For the lower half of a robot arm we need the member that joins the elbow casting to the wrist. Measure along it from the elbow axis.

The casting has a socket of 89.3 mm bore, from its mouth at 110 mm down to a floor at 64. The member is bonded in there. Six M4 × 12 countersunk screws, evenly spaced at 102.5 mm, come in from outside and must find thread in the member itself. A 6 mm key pin, midway between two of them, is pressed into it and stands out into a slot.

At 692 mm the member ends against the shoulder of a wrist plug. The plug is bonded 35 mm deep inside it and held by three M4 countersunk screws, 17 mm from the end, whose heads must lie flush. These three are evenly spaced, the first a quarter turn anticlockwise from the key pin, seen from the wrist.

Bending at the elbow end is 265 N m, and about 640 in an emergency stop. Power, signal and air lines pass through. We make 120 a year.

The socket calls for a round member, and 88.9 mm drawn tube leaves 0.4 mm on the diameter for glue. I saw it to 692 − 64 = 628 mm from 6061-T6 and anodise it.

The wall is set by the screws. At 5 mm it gives an M4 thread seven turns; 3 mm would leave four. It also lets the countersunk heads at the wrist end sink fully into the metal.

Strength follows without effort: 265 N m gives 10 MPa, and the emergency stop about 25 MPa.

The two ends differ. The elbow end has six tapped M4 holes and one tight hole for the key pin, all 38.5 mm in. The wrist end has three clearance holes, countersunk from outside, 17 mm in, because there the thread is in the plug. The 78.9 mm bore leaves ample room for the lines.

The model, in build123d:

```python
"""Forearm tube. z is 0 at its elbow end, 64 mm from the elbow axis, and rises toward the wrist; x points to the key pin."""

import math
from dataclasses import dataclass
from types import SimpleNamespace
from build123d import *

BASE_Y, SHOULDER_Z = 808, 1495
UPPER_ARM, FOREARM, FLANGE_DROP = 900, 760, 103
SWING, UPPER_RISE, FOREARM_RISE, GRIPPER_TURN = -3.5, 47, -41, 37
GAP = 0.5  # between a housing and the link that it turns
PIN_PRESS = 0.02
PITCH = {3: 0.5, 4: 0.7, 5: 0.8, 6: 1, 8: 1.25, 12: 1.75, 16: 2}
CLEAR = {3: 3.4, 4: 4.5, 5: 5.5, 6: 6.6, 8: 9, 12: 13.5, 16: 17.5}
REAR_WALL = 10
SHOULDER_DISCS = 2
BRIDGE_ANGLE = 240
BRAKE_LEAD_ANGLE = 85
LANE_ANGLE = {"power": -30, "air": -10, "bus": -2}  # where each line passes the motor
BUS_D = 4.5
LEAD_D = 1.2


@dataclass
class Connector:
    """A socket on a driver board, with its keyed plug."""
    name: str
    sold_as: str
    length: float  # along its row of pins
    width: float
    socket_h: float
    mated_h: float
    pitch: float
    lead_d: float
    hole: float = 0  # for each pin of a power socket
    side_outlet: float = 0  # height at which the leads leave sideways


HEAVY = Connector("Main power", "keyed high-current board connector, 2 poles, 60 V 70 A, side outlet for 10 mm2", 18, 11, 8, 17, 8, 5.5, 3.6, 13)
LIGHT = Connector("Wrist power", "keyed board connector XT30, 2 poles, 60 V 15 A, for 2.5 mm2", 10.2, 5.2, 10.7, 20, 5, 3, 1.8)
BUS = Connector("Bus", "keyed board connector JST PHD, 8 poles, 3 A", 10, 5, 6.5, 9, 2, BUS_D)
BRAKE = Connector("Brake", "keyed board connector JST PH, 4 poles, 2 A", 10, 4.5, 6, 8, 2, LEAD_D)


@dataclass
class Stack:
    """Bearing, brake, encoders and board of a joint; J1 to J3 share one set, the wrist another."""
    name: str
    bearing: tuple  # bore, outside
    shaft_bore: float
    neck_step: float
    pin: tuple  # the diamond pins that clock a drive: shank's diameter, whole length, head's diameter, head's length
    brake_d: float
    brake_pcd: float
    brake_m: int
    ring_d: float
    tube_d: float  # the cable tube's journal; it is a step thicker in front of the encoder ring
    tube_bore: float
    board_d: float
    post_pcd: float
    phase_r: float
    phase_pin: float
    phase_socket: float
    phase_spigot: float  # the socket's thinner end, in the rear wall
    phase_lead: float
    sockets: dict  # connector, angle, outward, across
    loop: dict  # how far the service loops reach toward the bridge
    crest: dict  # the depth at which each line crosses the board
    strands: dict  # where each line lies in the cable tube


MAIN = Stack("Main", bearing=(40, 52), shaft_bore=32, neck_step=2, pin=(6, 16, 8, 6), brake_d=84, brake_pcd=76, brake_m=4, ring_d=56, tube_d=30, tube_bore=28,
             board_d=136, post_pcd=106, phase_r=50, phase_pin=4, phase_socket=10, phase_spigot=8, phase_lead=5.5,
             sockets={"tube power": (HEAVY, BRIDGE_ANGLE, -24, -49), "lane power": (HEAVY, LANE_ANGLE["power"], 50, 0), "wrist power": (LIGHT, BRIDGE_ANGLE, 8, -37),
                      "tube bus": (BUS, BRIDGE_ANGLE, -11, -34), "lane bus": (BUS, 30, 50, 0), "brake": (BRAKE, BRAKE_LEAD_ANGLE, 60, 0)},
             loop={"power": 47, "bus": -44}, crest={"power": 60, "air": 60, "bus": 60}, strands={"power": 8, "air": 0, "bus": -8})
SMALL = Stack("Wrist", bearing=(25, 37), shaft_bore=20, neck_step=1, pin=(3, 10, 4, 4), brake_d=54, brake_pcd=47, brake_m=3, ring_d=38, tube_d=18, tube_bore=16,
              board_d=80, post_pcd=67, phase_r=30, phase_pin=2, phase_socket=5.5, phase_spigot=4.5, phase_lead=2.6,
              sockets={"tube power": (LIGHT, BRIDGE_ANGLE, 5, -28), "lane power": (LIGHT, LANE_ANGLE["power"], 24, 0),
                       "tube bus": (BUS, BRIDGE_ANGLE, -5, -29), "lane bus": (BUS, 35, 25, 0), "brake": (BRAKE, BRAKE_LEAD_ANGLE, 33.5, 0)},
              loop={"power": 28, "bus": -34}, crest={"power": 56.5, "air": 69, "bus": 59.5}, strands={"power": 4.6, "air": 0.6, "bus": -4.7})


@dataclass
class Size:
    """One size of joint. z is 0 at the seat of the reducer's flange and rises toward the output."""
    name: str
    stack: Stack
    barrel_d: float
    wall: float
    seam: float  # the housing's mouth
    ledge_t: float  # the ring in the housing that the drive is screwed to
    seal_t: float
    cap_h: float
    cap_wall: float
    cap_m: int
    cap_pcd: float
    lane: float  # radius at which the harness passes the motor
    frame: int  # reducer
    ratio: int
    race_d: float  # of its crossed rollers,
    moment: float  # and the tilting moment that they bear
    flange_d: float
    flange_t: float
    flange_pcd: float
    flange_screw: tuple
    body_d: float
    body_l: float
    output_z: float
    output_d: float
    output_pcd: float
    output_n: int
    output_screw: tuple
    input_z: float
    input_d: float
    input_pcd: float
    input_screw: tuple
    input_bore: float
    pilot_d: float
    motor_d: float  # motor
    motor_l: float
    air_d: float
    rotor_bore: float
    winding_h: float
    motor_nm: float
    motor_rpm: int
    hub_l: float
    sleeve_d: float  # cartridge
    sleeve_rear_d: float
    sleeve_flange: float
    grams: tuple  # reducer housing, output, input; stator, windings, rotor
    efficiency: float
    average: float  # the most that the reducer bears as a mean,
    peak: float  # and at each start and stop
    speed: float
    momentary: float = 0  # what the reducer bears in a rare stop by the brake alone

    def __post_init__(self):
        self.stator_z = self.input_z - 4 - self.motor_l
        self.bearing_z = self.input_z - self.hub_l - self.input_screw[0] - 3
        self.rear_z = self.bearing_z - REAR_WALL
        self.ledge_z = -self.sleeve_flange - self.ledge_t
        self.rated = int(min(self.motor_nm * self.ratio * self.efficiency, self.average))


LARGE = Size("Large", MAIN, barrel_d=196, wall=7, seam=23, ledge_t=12, seal_t=2.5, cap_h=36, cap_wall=3, cap_m=4, cap_pcd=180, lane=81,
             frame=40, ratio=160, race_d=133, moment=849, flange_d=175, flange_t=14, flange_pcd=158, flange_screw=(6, 30), body_d=140, body_l=40,
             output_z=30, output_d=118, output_pcd=100, output_n=12, output_screw=(8, 20),
             input_z=-48, input_d=64, input_pcd=55, input_screw=(4, 35), input_bore=44, pilot_d=46,
             motor_d=135, motor_l=25, air_d=96, rotor_bore=80, winding_h=6.5, motor_nm=6.2, motor_rpm=3750, hub_l=30,
             sleeve_d=146, sleeve_rear_d=143, sleeve_flange=5, grams=(5200, 1540, 660, 870, 580, 440), efficiency=0.6, average=586, peak=840, speed=140, momentary=1530)
MEDIUM = Size("Elbow", MAIN, barrel_d=176, wall=6, seam=19, ledge_t=12, seal_t=2.5, cap_h=32, cap_wall=3, cap_m=4, cap_pcd=160, lane=75,
              frame=32, ratio=100, race_d=111, moment=580, flange_d=147, flange_t=11, flange_pcd=132, flange_screw=(5, 25), body_d=115, body_l=32.5,
              output_z=25, output_d=97, output_pcd=82, output_n=12, output_screw=(6, 20),
              input_z=-39.5, input_d=58, input_pcd=50, input_screw=(4, 35), input_bore=36, pilot_d=40,
              motor_d=115, motor_l=25, air_d=87, rotor_bore=72, winding_h=6.5, motor_nm=4.3, motor_rpm=4700, hub_l=30,
              sleeve_d=121, sleeve_rear_d=119.5, sleeve_flange=4, grams=(2900, 870, 370, 550, 370, 370), efficiency=0.65, average=281, peak=430, speed=280)
WRIST = Size("Wrist", SMALL, barrel_d=108, wall=4.5, seam=14, ledge_t=9, seal_t=2.5, cap_h=34, cap_wall=2.5, cap_m=3, cap_pcd=95, lane=44.5,
             frame=20, ratio=100, race_d=70, moment=187, flange_d=95, flange_t=8, flange_pcd=84, flange_screw=(3, 20), body_d=74, body_l=25.5,
             output_z=19, output_d=62, output_pcd=50, output_n=8, output_screw=(4, 16),
             input_z=-31.5, input_d=40, input_pcd=33, input_screw=(3, 20), input_bore=21, pilot_d=25,
             motor_d=70, motor_l=10, air_d=51, rotor_bore=40, winding_h=4.5, motor_nm=0.75, motor_rpm=5000, hub_l=16,
             sleeve_d=78, sleeve_rear_d=76.5, sleeve_flange=3, grams=(960, 290, 130, 95, 80, 70), efficiency=0.65, average=64, peak=107, speed=300)


@dataclass
class Port:
    """A branch's mouth: a bore for the next spigot, with a slot for its key pin and radial screws, all under a band."""
    name: str
    d: float
    bore: float
    depth: float
    band: float
    screw: tuple
    count: int
    screw_at: float


SHOULDER_PORT = Port("Shoulder", 192, 174, 17, 15.5, (5, 16), 12, 8.5)
TUBE_PORT = Port("Upper arm", 150, 132, 22, 19, (6, 20), 18, 11)  # at J2's peak the worst screw takes 1.4 kN, and its friction holds 1.5
ELBOW_PORT = Port("Elbow", 172, 154, 17, 15.5, (5, 16), 12, 8.5)
WRIST_PORT = Port("Wrist", 104, 89.3, 13, 13.5, (4, 12), 6, 7.5)
KEY_PIN = 6
SINK = 0.25  # of a radial screw's head under the band


@dataclass
class Tee:
    """A T-shaped casting: its barrel along z from the cap at -back to the mouth at front, its branch along x."""
    size: Size
    port: Port
    front: float
    back: float
    reach: float
    taper: float = 0  # by which the barrel draws in toward its mouth
    gauge_angle: float = 90

    def __post_init__(self):
        self.seat = self.front - self.size.seam


BASE_TEE = Tee(LARGE, SHOULDER_PORT, 100, 126, 114, taper=5, gauge_angle=-90)  # it would draw in to the foot, but the reducer's flange must pass its mouth
SHOULDER_TEE = Tee(LARGE, TUBE_PORT, 78, 110, 170)
ELBOW_TEE = Tee(MEDIUM, TUBE_PORT, 78, 100, 118)
ROOT_TEE = Tee(MEDIUM, ELBOW_PORT, 96, 102, 104)
WRIST_TEE = Tee(WRIST, WRIST_PORT, 55, 100, 68)
ROOT_NECK = 14
ROOT_SOCKET = 46
FORE_TUBE_D = 88.9
TUBE_WALL = 5
FORE_TUBE_START = ROOT_TEE.front + ROOT_NECK - ROOT_SOCKET
FORE_TUBE_L = FOREARM - WRIST_TEE.reach - FORE_TUBE_START
FORE_SCREW, FORE_SCREW_N, FORE_SCREW_AT, FORE_SCREW_ANGLE = (4, 10), 3, 17, 90
DOWN = (Align.CENTER, Align.CENTER, Align.MAX)
X = Vector(1, 0, 0)
Z = Vector(0, 0, 1)


def polar(r, angle, z=0):
    return Vector(r * math.cos(math.radians(angle)), r * math.sin(math.radians(angle)), z)


def outline(points):
    """Corners (radius, z) of a turned section; a third number breaks that corner."""
    out = []
    for before, p, after in zip(points[-1:] + points[:-1], points, points[1:] + points[:1]):
        if len(p) == 2:
            out.append(p)
            continue
        for q in (before, after):
            f = p[2] / math.dist(p[:2], q[:2])
            out.append((p[0] + (q[0] - p[0]) * f, p[1] + (q[1] - p[1]) * f))
    return out


def section(points, plane=Plane.XZ):
    with BuildSketch(plane) as sketch:
        Polygon(*outline(points), align=None)
    return sketch.sketch


def ring(bore, d, z0, z1, edge=0.4):
    return section([(bore / 2, z0, edge), (d / 2, z0, edge), (d / 2, z1, edge), (bore / 2, z1, edge)])


@dataclass
class Holes:
    """Like holes, each with its mouth and direction."""
    places: list
    d: float
    depth: float
    tap: float = 0
    tap_depth: float = 0
    countersink: float = 0
    ream: float = 0
    pitch: float = 0

    def seats(self, sunk=0):
        return [Location(Plane(at + way * sunk, z_dir=-way)) for at, way in self.places]

    def threads(self):
        return [{"male": False, "d": self.tap, "pitch": PITCH[self.tap], "from": at, "to": at + way * self.tap_depth} for at, way in self.places]


def inward(d, angle, z):
    return polar(d / 2, angle, z), -polar(1, angle)


def radial(d, count, z):
    return [inward(d, 360 * (k + 0.5) / count, z) for k in range(count)]


def tapped(places, m, depth, through=False):
    core = round((m - PITCH[m]) * 10 + 0.01) / 10
    return Holes(places, core, depth + 3.5 * PITCH[m], m, depth + 2 * PITCH[m] * through)


def reamed(places, d, depth):
    return Holes(places, d - 0.2, depth, ream=d)


def drill(*patterns):
    for holes in patterns:
        with Locations(*holes.seats()):
            Cylinder((holes.ream or holes.d) / 2, holes.depth, align=DOWN, mode=Mode.SUBTRACT)
            if holes.tap:
                Cylinder(holes.tap / 2, holes.tap_depth, align=DOWN, mode=Mode.SUBTRACT)
            if holes.countersink:
                Cone(1, holes.countersink / 2, holes.countersink / 2 - 1, align=DOWN, mode=Mode.SUBTRACT)


def mouth(tee):
    """The branch's mouth, with z pointing in."""
    return Location(Plane((tee.reach, 0, 0), x_dir=Z, z_dir=-X))


def key_pin_holes(d, depth, *zs):
    return reamed([inward(d, 0, z) for z in zs], KEY_PIN - PIN_PRESS, depth)


def fore_screws(d, end):
    return [inward(d, FORE_SCREW_ANGLE + 360 * k / FORE_SCREW_N, end - FORE_SCREW_AT) for k in range(FORE_SCREW_N)]


def fore_tube_holes():
    z, m = ROOT_SOCKET - WRIST_PORT.screw_at, FORE_SCREW[0]
    return [tapped(radial(FORE_TUBE_D, WRIST_PORT.count, z), WRIST_PORT.screw[0], TUBE_WALL, True), key_pin_holes(FORE_TUBE_D, TUBE_WALL + 2, z),
            Holes(fore_screws(FORE_TUBE_D, FORE_TUBE_L), CLEAR[m], TUBE_WALL + 2, countersink=round(2.24 * m + 2 * SINK, 1))]


def way_of(place, way=Z):
    return (place * Pos(way)).position - place.position


def frame_at(origin, x_dir, z_dir):
    return Location(Plane(origin, x_dir=x_dir, z_dir=z_dir))


ACROSS, AHEAD = polar(1, SWING), polar(1, SWING + 90)
UPPER_WAY, FORE_WAY = [AHEAD * math.cos(math.radians(a)) + Z * math.sin(math.radians(a)) for a in (UPPER_RISE, FOREARM_RISE)]
WRIST_STEP = WRIST_TEE.front + GAP + WRIST_TEE.reach
SHOULDER = Vector(0, BASE_Y, SHOULDER_Z)
UPPER_START = SHOULDER + ACROSS * (BASE_TEE.reach + GAP + SHOULDER_TEE.front)
ELBOW = UPPER_START + UPPER_WAY * UPPER_ARM
FORE_START = ELBOW - ACROSS * (ELBOW_TEE.front + GAP + ROOT_TEE.reach)
WRIST_1 = FORE_START + FORE_WAY * FOREARM
WRIST_2 = WRIST_1 + ACROSS * WRIST_STEP
WRIST_3 = WRIST_2 + AHEAD * WRIST_STEP
TOOL_POINT = WRIST_3 - Z * FLANGE_DROP
ROOT, GRIPPER = frame_at(FORE_START, ACROSS, FORE_WAY), Pos(TOOL_POINT) * Rot(0, 0, GRIPPER_TURN)


def axis_of(name, tee, housing, frame, body, driven, flange, brake=None, discs=1, hub_angle=200):
    """body carries the housing, driven the output flange. At hub_angle a straight driver reaches the encoder's set screw: over the cap's seam, or in J1 through the branch."""
    size, drive = tee.size, frame * Pos(0, 0, tee.seat)
    return SimpleNamespace(name=name, tee=tee, size=size, housing=housing, frame=frame, drive=drive, rear=drive * Pos(0, 0, size.rear_z), body=body, driven=driven, flange=flange,
                           brake=brake or size.stack.name, discs=discs, hub_angle=hub_angle, hub=drive * Rot(0, 0, hub_angle))


J1 = axis_of("J1", BASE_TEE, "Base housing", frame_at(SHOULDER, ACROSS, -Z), "shoulder", "base", "Foot", brake="Base", hub_angle=0)
J2 = axis_of("J2", SHOULDER_TEE, "Shoulder housing", frame_at(UPPER_START, UPPER_WAY, -ACROSS), "upper arm", "shoulder", "Large output flange", brake="Shoulder", discs=SHOULDER_DISCS)
J3 = axis_of("J3", ELBOW_TEE, "Elbow housing", frame_at(ELBOW, -UPPER_WAY, -ACROSS), "upper arm", "forearm", "Elbow output flange")
J4 = axis_of("J4", WRIST_TEE, "Wrist housing", frame_at(WRIST_1, -FORE_WAY, ACROSS), "forearm", "wrist 1", "Wrist output flange")
J5 = axis_of("J5", WRIST_TEE, "Wrist housing", frame_at(WRIST_2, -ACROSS, AHEAD), "wrist 1", "wrist 2", "Wrist output flange")
J6 = axis_of("J6", WRIST_TEE, "Wrist housing", frame_at(WRIST_3, -AHEAD, -Z), "wrist 2", "tool", "Tool flange")
J1.output = frame_at(J1.drive.position, X, -Z)
J6.output = frame_at(J6.drive.position, way_of(GRIPPER, -X), -Z)
for j, frame, tee in ((J2, J1.frame, BASE_TEE), (J3, ROOT, ROOT_TEE), (J4, J5.frame, WRIST_TEE), (J5, J6.frame, WRIST_TEE)):
    j.output, j.port = frame * mouth(tee) * Pos(0, 0, -j.size.seam - GAP), tee.port
d = FORE_TUBE_D
length = FORE_TUBE_L
holes = fore_tube_holes()

with BuildPart() as tube:
    revolve(ring(d - 2 * TUBE_WALL, d, 0, length, 0.3), Axis.Z)
    drill(*holes)

result = tube.part
```
